Air at up to 8 bar drives this piston 11.2 mm in a Ø78 bore, with up to 3,660 N pulling on a steel rod and slightly more pushing it. Taking the rear end plate's face as zero, a Ø30 collar around the rod ends at 18.2 mm and is the front stop; the cylinder's roof is at 24 mm. A ring on the end plate, Ø72 inside and 3.7 mm high, surrounds the rear stop, and a Ø15 recess 3 mm deep lies in its middle. The seal must stay between 6.9 and 22.5 mm. The Ø15.94 rod ends at 16.4 mm when forward, guides the piston, and has an M8 thread and a 1.5 mm pin 1.1 mm proud at radius 6. It fits three ways, 120° apart; magnetic switches at radius 42.5, 42° clockwise of one pin position seen from the front, must sense the piston in all. An M8 button-head screw on a bonded seal washer, both Ø14 and together 5.4 mm high, holds the piston to the rod. Yearly need: 500.

The rod does the guiding, so the piston can float: Ø77.7 leaves 0.15 mm all round and only the seal touches. It is turned from 7075-T6, with rim, groove and rod seat in one chucking so that they run true.

- The floor of the dish lies 7.0 mm above the rear face. That is the 18.2 mm to the collar less the 11.2 mm stroke.
- The rear is stepped down to Ø70 to enter the end plate's ring, and lands on a Ø56 boss.
- A groove of Ø73.4 squeezes a 2.62 mm X-ring by 12%.
- The rod sits 1.8 mm deep. The web between it and the screw's seat is 2.5 mm thick, and shears with 3,660 / (π × 14 × 2.5) = 33 MPa.
- Three magnet seats at radius 32, 120° apart, put one magnet at the switches in any of the rod's positions.

CAD program (FreeCAD, mm):

```python
"""Piston. Its heights run forward from its rear face, and its angles from the pin's hole.

COLLAR_Z and PISTON_Z are measured from the end plate's outer face, 5 mm behind its inner one.
JAW_ANGLES, the pin's three positions, and NOTCH_ANGLE, the switches' place, are measured from a fixed line in the cylinder.
"""

import FreeCAD as App
import Part
from FreeCAD import Vector
from math import cos, radians, sin

JAW_ANGLES = (270, 150, 30)
EDGE = 0.3
LEAD = 0.5
PISTON_STROKE = 11.2
ROD_D = 16
FLANGE_T = 5
NOTCH_ANGLE = 228
COLLAR_Z = 23.2
PISTON_Z = FLANGE_T + PISTON_STROKE
PISTON_D, PISTON_H, PISTON_SKIRT_D, PISTON_RIM_Z = 77.7, 11.5, 70, 6.1
REAR_BOSS_D, PISTON_BOSS_H = 56, 0.8  # the rear stop
DISH_D, DISH_CORNER, DISH_Z = 34, 1.5, COLLAR_Z - PISTON_Z  # takes the collar
PISTON_GROOVE_D, PISTON_GROOVE_W, PISTON_SEAL_Z = 73.4, 3, 8.8
PILOT_DEPTH = 1.8  # the rod's seat
PISTON_HOLE_D = 8.5
PISTON_SEAT_D = 15
PISTON_SEAT_DEPTH = 2.7
MAGNET_R = 32
MAGNET_SEAT_D = 6.1
MAGNET_SEAT_DEPTH = 3.2
MAGNET_ANGLES = [NOTCH_ANGLE - a for a in JAW_ANGLES]  # one faces the switches whichever way the rod goes in
PIN_R = 6
PIN_HOLE_D = 1.8
PIN_HOLE_DEPTH = 1.4
UP, DOWN = Vector(0, 0, 1), Vector(0, 0, -1)


def polar(r, angle):
    """The point r out along the ray at that angle."""
    a = radians(angle)
    return r * cos(a), r * sin(a)


def bore(point, d, depth, lead=0, way=DOWN):
    """A hole's tool from that point, with a 45 degree lead-in."""
    tool = Part.makeCylinder(d / 2, depth, point, way)
    if lead:
        tool = tool.fuse(Part.makeCone(d / 2 + lead, d / 2, lead, point, way))
    return tool


def turned(points):
    """The solid turned from the half section through these (radius, height) points."""
    corners = [Vector(r, 0, z) for r, z in points]
    section = Part.Face(Part.makePolygon(corners + corners[:1]))
    return section.revolve(Vector(0, 0, 0), UP, 360)


def groove(d, out, middle, width):
    """The corners of a seal's groove in a diameter, from below."""
    return [(out / 2, middle - width / 2), (d / 2, middle - width / 2), (d / 2, middle + width / 2), (out / 2, middle + width / 2)]


rim, skirt, stop, dish = PISTON_D / 2, PISTON_SKIRT_D / 2, REAR_BOSS_D / 2, DISH_D / 2
piston = turned([
    (0, 0), (stop - PISTON_BOSS_H, 0), (stop, PISTON_BOSS_H), (skirt - LEAD, PISTON_BOSS_H), (skirt, PISTON_BOSS_H + LEAD),
    (skirt, PISTON_RIM_Z), (rim - EDGE, PISTON_RIM_Z), (rim, PISTON_RIM_Z + EDGE),
    *groove(PISTON_GROOVE_D, PISTON_D, PISTON_SEAL_Z, PISTON_GROOVE_W),
    (rim, PISTON_H - EDGE), (rim - EDGE, PISTON_H), (dish + EDGE, PISTON_H), (dish, PISTON_H - EDGE), (dish, DISH_Z), (0, DISH_Z)])
piston = piston.makeFillet(DISH_CORNER, [
    e for e in piston.Edges if isinstance(e.Curve, Part.Circle) and abs(e.CenterOfMass.z - DISH_Z) < 1e-4])

floor = Vector(0, 0, DISH_Z)
holes = [
    bore(floor, ROD_D, PILOT_DEPTH, EDGE),
    bore(floor, PISTON_HOLE_D, DISH_Z),
    bore(Vector(0, 0, 0), PISTON_SEAT_D, PISTON_SEAT_DEPTH, EDGE, UP),
    bore(Vector(PIN_R, 0, DISH_Z - PILOT_DEPTH), PIN_HOLE_D, PIN_HOLE_DEPTH),
]
for a in MAGNET_ANGLES:
    holes.append(bore(Vector(*polar(MAGNET_R, a), PISTON_H), MAGNET_SEAT_D, MAGNET_SEAT_DEPTH, EDGE))
for hole in holes:
    piston = piston.cut(hole)

result = piston.removeSplitter()
Part.show(result)
```
